Inside the compressor's cabinet an upright baffle keeps the cooler's hot exhaust away from the machine room. It ends level with the side walls, and the hollow roof above it would let hot air back over the top. This part closes that gap. It must come away with the roof.

Datum: the baffle's top and the middle of the cabinet's depth.

- **Roof:** its underside is 54 mm up; inside, it is 618 mm from front to rear.
- **Baffle:** its top is a flange 25 mm wide, turned toward the machine room.
- **Cooler:** its mounting flange, 436 mm long and 2 mm thick, lies on the baffle's flange, in the middle.
- **Screws:** two 4.2 mm tapping screws come up through the baffle's flange, 255 mm either side of the middle and 16 mm from the baffle's plane. They hold the roof's left half down.

One per machine, 800 a year.

This wall carries the baffle's plane on up to the roof, and it also anchors the roof. It is 1 mm DC01, laser-cut and folded, then spot-welded under the roof and painted with it, so both lift off together.

A 15 mm lip along the top gives the spot welds their seat. The wall is 614 mm long, which leaves 2 mm at each end inside the roof.

It cannot stand on the baffle along its whole length, because the cooler's flange is in the way. So there are two feet, each 83 mm long and 25 mm wide, one at either end. Between them the lower edge is raised by 3 mm over a length of 448 mm. That passes the 2 mm flange with 1 mm to spare above and 6 mm at each end.

Each foot has a 3.2 mm hole, in which the tapping screw from below cuts its own thread.

The model, in CadQuery:

```python
"""Exhaust wall. Spot-welded under the roof, it carries the baffle's plane on upward. Its feet stand beside the cooler's flange and take the roof's screws.
Origin at the cabinet's foot, in the middle of its left edge: the baffle's top is at z = 655, its plane at x = 190."""

import cadquery as cq

HALF = 310
WALL_H = 655
ROOF_H = 55
PANEL_T = 1
LIP = 25
BAFFLE_X = 190
WELD_LIP = 15
PILOT = 3.2
CORE_L = 438
ROOF_LEFT_SCREWS = [(BAFFLE_X + 16, y) for y in (-255, 255)]


def flange(near, far, start, end, t, leg):
    """An upright sheet from height start to end, with a square bend of inside radius t into a leg along +x."""
    s = 1 if end > start else -1
    return (
        cq.Workplane("XZ", origin=(BAFFLE_X, far, 0))
        .moveTo(0, start)
        .lineTo(0, end - s * 2 * t)
        .tangentArcPoint((2 * t, end), relative=False)
        .lineTo(leg, end)
        .lineTo(leg, end - s * t)
        .lineTo(2 * t, end - s * t)
        .tangentArcPoint((t, end - s * 2 * t), relative=False)
        .lineTo(t, start)
        .close()
        .extrude(far - near)
    )


t, half = PANEL_T, HALF - 3 * PANEL_T
wall = flange(-half, half, WALL_H + 3 * t, WALL_H + ROOF_H - t, t, WELD_LIP)
for side in (-1, 1):
    near, far = sorted((side * (CORE_L / 2 + 5), side * half))
    wall = wall.union(flange(near, far, WALL_H + 3 * t, WALL_H, t, LIP))

pilots = (
    cq.Workplane("XY", origin=(0, 0, WALL_H - t))
    .pushPoints(ROOF_LEFT_SCREWS)
    .circle(PILOT / 2)
    .extrude(3 * t)
)

result = wall.cut(pilots)
```
